This part carries the turning spindle at the tip of a loader's arm. The arm is a tube 76 mm wide and 44 mm high with 3 mm walls, open in front. The spindle's vertical axis lies 41 mm behind its end. The roof has 5.5 mm holes at ±24 mm across and ±16 mm along from the axis, and the floor is slotted 44.6 mm wide back to 48 mm behind the axis.

The spindle has a 63 mm flange for the tool at its foot, under the housing, then a 25 mm journal, a 15 mm journal at the top, and between the journals a pulley 23 mm wide and 58 mm across. Its endless belt runs back along the tube at ±28 mm and pulls with 1,500 N. The 5 kg load hangs 305 mm off the axis. Pulley and belt must be fitted outside the arm, and a 6 mm pin 25 mm in front of the axis must find the zero position. 150 a year.

An endless belt cannot be threaded through a closed box, so the housing is a C: roof and floor joined by one web behind the pulley, open in front and at the sides. The web is 44 mm wide and stands between the belt's runs. The finished wrist slides into the tube with its belt on.

Thin bearings save height. A 6805 sits in the 7 mm floor. A 6902 sits in the 9 mm roof on a 2 mm shoulder and carries the spindle's weight. The gap between is 24.6 mm, for the 23 mm pulley.

Belt and load together push the floor with about 1.2 kN. Over 28 mm, the 17 mm thick web sees some 16 MPa.

The roof, 69.4 mm wide, takes four M5 threads, and the floor a reamed hole for the zero pin. It is milled from 6061-T6. The shoulder is bored with the upper seat, the lower seat is clocked from it, and the gap is cut last.

CAD program (CadQuery, mm):

```python
"""Wrist housing. Open at the front and the sides, with its web between the belt's runs: out of the arm, the endless belt slips on and off over the flange."""

import cadquery as cq

SIDES = (1, -1)
PRESS = 0.02
ARM_W = 76
ARM_WALL = 3
ARM_FRONT = -761
WRIST_Y = -720
WRIST_PULLEY_W = 23
PULLEY_BOSS = 0.8
FLANGE_PCD = 50

STEM_W, HOUSING_FRONT, HOUSING_REAR, STEM_R = 44, ARM_FRONT - WRIST_Y + 1, 48, 6
HOUSING_SCREWS = [(s * 24, k * 16) for s in SIDES for k in SIDES]
BEARING_W, UPPER_BORE, LOWER_BORE, SHOULDER_D, SHOULDER_T = 7, 28, 37, 24.5, 2  # a 6902 on a shoulder carries the tool; the 6805 under it is pressed in without a shoulder, at the height that the spindle gives it
HOUSING_W, HOUSING_GAP, WEB_Y, ROOF_T = ARM_W - 2 * ARM_WALL - 0.6, WRIST_PULLEY_W + 2 * PULLEY_BOSS, 31, BEARING_W + SHOULDER_T
HOUSING_H = BEARING_W + HOUSING_GAP + ROOF_T
HOUSING_L = HOUSING_REAR - HOUSING_FRONT
ZERO_PIN = (0, -FLANGE_PCD / 2)  # a 6 mm pin through tool, flange and housing finds the wrist's zero again

bottom = cq.Workplane("XY")
top = cq.Workplane("XY", origin=(0, 0, HOUSING_H))

roof = cq.Workplane("XY", origin=(0, HOUSING_FRONT, HOUSING_H - ROOF_T)).box(
    HOUSING_W, HOUSING_L, ROOF_T, centered=(True, False, False)
)
stem = (
    cq.Workplane("XY", origin=(0, HOUSING_FRONT, 0))
    .box(STEM_W, HOUSING_L, HOUSING_H - ROOF_T, centered=(True, False, False))
    .edges("|Z")
    .fillet(STEM_R)
)
gap = cq.Workplane("XY", origin=(0, HOUSING_FRONT, BEARING_W)).box(
    2 * STEM_W, WEB_Y - HOUSING_FRONT, HOUSING_GAP, centered=(True, False, False)
)

housing = (
    roof.union(stem)
    .cut(gap)
    # bearing bores
    .copyWorkplane(bottom)
    .circle(SHOULDER_D / 2)
    .cutBlind(HOUSING_H)
    .copyWorkplane(bottom)
    .circle((LOWER_BORE - PRESS) / 2)
    .cutBlind(BEARING_W)
    .copyWorkplane(top)
    .circle((UPPER_BORE - PRESS) / 2)
    .cutBlind(-BEARING_W)
    # lead-ins for the bearings
    .faces("<Z")
    .edges(cq.selectors.RadiusNthSelector(-1))
    .chamfer(0.5)
    .faces(">Z")
    .edges("%CIRCLE")
    .chamfer(0.5)
    # M5 threads for the arm's screws
    .copyWorkplane(top)
    .pushPoints(HOUSING_SCREWS)
    .circle(5 / 2)
    .cutBlind(-ROOF_T)
    # reamed hole for the zero pin
    .copyWorkplane(bottom)
    .pushPoints([ZERO_PIN])
    .circle(6.05 / 2)
    .cutBlind(BEARING_W)
)

result = housing
```
